- Lifts one corner of a quadcopter; turns anticlockwise seen from above.
- Datum: the motor's seat face, on the rotor's axis; heights up, mm.
- Size class 10 x 4.5 inch: 254 diameter, 114 pitch. Fixed parts stand less than 5 outside the disc.
- Seat: 17 in diameter. An M5 stud rises 18.5 from it, and a lock nut 5.8 high, with a flange 11.4 across, clamps the hub with 2.5 kN.
- The arm's top is 28 below the seat.
- Peak: 34 N thrust, 0.65 N m, 14,000 rpm.
- Outdoors, -20 to 40 °C; grass and grit strike it.
- 4,000 a year.

Twisted blades, thousands a year and rough landings suit injection moulding in PA6-GF30, which is stiff yet tough.

Three blades share the thrust, 11 N each. The chord is widest, 25 mm, at radius 42. From radius 54 to 115 the twist keeps the pitch between 113 and 117 mm. Thickness falls from 3.5 mm near the root to 1.2 mm at the tip. Edges keep lands of 0.5 and 0.7 mm, so the mould fills and grit doesn't split them.

A blade of about 5.4 g, centred at radius 55, pulls with some 640 N at 14,000 rpm. With thrust bending, I estimate about 60 N/mm² at the root, where a 0.8 mm fillet eases the corner. A spin test must confirm it.

The hub is 20 mm across and 10 mm high, so the stud stands 2.7 mm above the nut. It is cored from below to keep the walls near 2 mm against sink marks. A 9.5 mm boss takes the clamping force, and three ribs tie it to the rim in line with the blades.

CAD program (FreeCAD, mm):

```python
"""Propeller CCW."""

import math

import FreeCAD as App
import Part
from FreeCAD import Vector

PROP_R, BLADES = 127, 3
HUB_D, HUB_H, HUB_BORE, HUB_WALL, HUB_BOSS_D, HUB_ROOF, HUB_RIB, HUB_DRAFT = 20, 10, 5.05, 2, 9.5, 2.5, 1.6, 1
BLADE_Z, BLADE_LIFT, BLADE_CAMBER, NOSE_LAND, TAIL_LAND, ROOT_R = 4.6, 2.5, 0.035, 0.5, 0.7, 0.8
BLADE_ROWS = [(6.5, 6, 6, 4.6, 3.8), (18, 9, 8.8, 7.6, 3.5), (30, 11.3, 10.8, 9, 3.1), (42, 12, 11.4, 8.9, 2.8), (54, 11.6, 11.1, 7.6, 2.5),
              (66, 10.7, 10.2, 5.9, 2.3), (78, 9.7, 9, 4.4, 2), (90, 8.6, 7.6, 3.3, 1.8), (102, 7.5, 6.2, 2.5, 1.6), (115, 6.2, 4.7, 1.7, 1.4), (128, 4.9, 3.2, 1.2, 1.2)]


def turned(profile):
    """Revolves a half section, given as (radius, height), about z."""
    points = [Vector(r, 0, z) for r, z in profile]
    face = Part.Face(Part.makePolygon(points + points[:1]))
    return face.revolve(Vector(0, 0, 0), Vector(0, 0, 1), 360)


def polar(shape):
    """Copies of a shape, one for each blade, spaced evenly about z."""
    return [shape.rotated(Vector(0, 0, 0), Vector(0, 0, 1), i * 360 / BLADES) for i in range(BLADES)]


def bezier(points):
    curve = Part.BezierCurve()
    curve.setPoles(points)
    return curve.toShape()


def blade_curve(row, side):
    """Bezier points of a blade section, nose to tail: side 1 is its back, -1 its face and 0 its camber line."""
    radius, ahead, behind, rise, thick = row
    chord, tail = ahead + behind, side * (TAIL_LAND - NOSE_LAND) / 2
    camber, swell = 4 * BLADE_CAMBER * chord, side * 1.3 * (thick - NOSE_LAND)
    ys = (ahead, 0, -chord, 0, 0)
    zs = (BLADE_Z + BLADE_LIFT * (radius / PROP_R) ** 2 + rise / 2 + side * NOSE_LAND / 2, swell, camber - rise + tail, -swell, -camber)
    return [Vector(radius, *[sum(math.comb(j, k) / math.comb(4, k) * c[k] for k in range(j + 1)) for c in (ys, zs)]) for j in range(5)]


def blade():
    sections = []
    for row in BLADE_ROWS:
        back, face = blade_curve(row, 1), blade_curve(row, -1)
        sections.append(Part.Wire([
            Part.makeLine(face[0], back[0]),
            bezier(back),
            Part.makeLine(back[-1], face[-1]),
            bezier(face[::-1]),
        ]))
    body = Part.makeLoft(sections, True, False, False, 8)  # solid, smooth, open, up to degree 8

    # the raked tip
    arc = Part.Arc(Vector(PROP_R - 9, 6.4, 0), Vector(PROP_R - 3.6, 4.4, 0), Vector(PROP_R - 0.9, 0.8, 0)).toShape()
    outside = Part.makePolygon([Vector(x, y, 0) for x, y in [
        (PROP_R - 0.9, 0.8), (PROP_R + 0.1, -4), (PROP_R + 3, -4), (PROP_R + 3, 6.4), (PROP_R - 9, 6.4)]])
    tip = Part.Face(Part.Wire([arc] + outside.Edges)).extrude(Vector(0, 0, HUB_H))
    return body.cut(tip)


lean, rim = math.tan(math.radians(HUB_DRAFT)), HUB_D / 2
hub = turned([(HUB_BORE / 2 + lean * HUB_H * 0.55, 0), (rim - lean * BLADE_Z, 0), (rim, BLADE_Z), (rim - lean * (HUB_H - BLADE_Z - 0.4), HUB_H - 0.4), (rim - 0.5, HUB_H), (HUB_BORE / 2, HUB_H)])
one = blade()

# the hub is cored out from below, between ribs
pocket = turned([(HUB_BOSS_D / 2, 0), (rim - HUB_WALL, 0), (rim - HUB_WALL - lean * (HUB_H - HUB_ROOF), HUB_H - HUB_ROOF), (HUB_BOSS_D / 2 + lean * (HUB_H - HUB_ROOF), HUB_H - HUB_ROOF)])
low, high = HUB_RIB / 2, HUB_RIB / 2 + lean * HUB_H
rib = Part.Face(Part.makePolygon([Vector(0, y, z) for y, z in [
    (-low, 0), (low, 0), (high, HUB_H), (-high, HUB_H), (-low, 0)]])).extrude(Vector(rim, 0, 0))
pocket = pocket.cut(polar(rib))

part = hub.fuse(polar(one))
on_hub = lambda edge: all(abs(math.hypot(p.x, p.y) - rim) < 0.15 for p in edge.discretize(3))
roots = [e for e in part.Edges if isinstance(e.Curve, Part.BSplineCurve) and on_hub(e)]
part = part.makeFillet(ROOT_R, roots)

result = part.cut(pocket)
Part.show(result)
```
